Needed: the shaft that turns the posture crank of a toy animal, 150,000 a year. It carries three moulded pieces with hexagon sockets of 3.96 mm across flats, pressed on by hand tool. From the outer seat of the crank, z 0, the sockets grip at z 0 to 5.9 (crank), 5.9 to 12.9 (clutch hub, which is also the left bearing) and 26.1 to 33.1 (switch cam). The cam's sleeve ends at z 53.0.

A spring inside the stack pushes crank and cam apart with up to 30 N, and the shaft must hold them together at z 0 and z 53.0. A link sweeps past the crank's end, so nothing may stand out beyond z -1.6.

The clutch limits the torque to 0.45 N m. The link can pull sideways with 160 N, 8.6 mm outside the face at z 5.9. The gearbox is greased and dry.

Three sockets on one hexagon ask for drawn hexagon bar, 4 mm across flats: the bar itself is the key, so nothing has to be milled. Free-cutting steel suits the saw and the grooving tool.

The worst bending is where the crank leaves the hub: 160 N × 8.6 mm = 1.4 N m, about 200 MPa in this section. The torque adds some 37 MPa of shear. Drawn bar of this steel yields near 400 MPa.

A groove of 3.2 mm diameter and 0.65 mm width near each end takes a standard retaining clip, 0.6 mm thick. The grooves' inner walls are 53.0 mm apart, so the clips hold the stack against the spring. They lie outside the sockets, where no torque passes.

Beyond each groove 0.8 mm of bar remains. The end therefore stands 1.45 mm past the seat, inside the 1.6 mm allowed. The length is 55.9 mm, and tumbling takes off the burrs.

The model, in CadQuery:

```python
"""Crank shaft. A clip at each end takes the overload spring's thrust.
The solid stands with the bar's crank end at z 0, so the crank's outer seat, z 0 in the brief, is at z 1.45 here."""

import math

import cadquery as cq

HEX = 4
END_PLAY = 0.2
CASE_WALL = 1.8
PLATE = 2
MOTOR = (20.1, 15.1, 25)
BOXES = {  # the output gear is so wide, and stands so far clear of the cluster gears
    "wheel": dict(aim=110, left=-23.4, ears=[(3, 20), (220, 20), (290, 20)], stages=2, pinion=10, wide=4.3, clear=0.4),
    "posture": dict(aim=96, left=-15.9, ears=[(240, 20), (292, 20), (116, 30.8)], stages=3, pinion=8, wide=3.2, clear=1.5),
}
CAM_W = 4
CRANK_W = 3.5
SHAFT_CLIP = (3.2, 7, 0.6)
CLIP_LAND = 0.8

RIGHT_IN = PLATE + MOTOR[2] + END_PLAY
RIGHT_OUT = RIGHT_IN + CASE_WALL
AXLE_END = 36.5
AXLE_JOINT = -7.4
CAM_Z = BOXES["posture"]["left"] - CASE_WALL - END_PLAY
LINK_SEAT = CAM_Z - CAM_W - CRANK_W
CLIP_SEATS = (LINK_SEAT + 1.6, RIGHT_OUT + END_PLAY)  # on the crank, and on the switch cam
HUB_SOCKET = 36
SHAFT_ENDS = {"right axle": (AXLE_JOINT, AXLE_END), "left axle": (-AXLE_END, AXLE_JOINT - 0.1), "crank shaft": (CLIP_SEATS[0] - SHAFT_CLIP[2] - 0.05 - CLIP_LAND, CLIP_SEATS[1] + SHAFT_CLIP[2] + 0.05 + CLIP_LAND), "shoulder shaft": (-HUB_SOCKET, HUB_SOCKET)}


def hex_shaft(name):
    return (
        cq.Workplane("XY")
        .polygon(6, HEX / math.cos(math.radians(30)))
        .extrude(SHAFT_ENDS[name][1] - SHAFT_ENDS[name][0])
    )


length, width = SHAFT_ENDS["crank shaft"][1] - SHAFT_ENDS["crank shaft"][0], SHAFT_CLIP[2] + 0.05
part = hex_shaft("crank shaft")
for z in (CLIP_LAND, length - CLIP_LAND - width):
    groove = cq.Workplane("XY", origin=(0, 0, z)).circle(HEX).circle(SHAFT_CLIP[0] / 2).extrude(width)
    part = part.cut(groove)

result = part
```
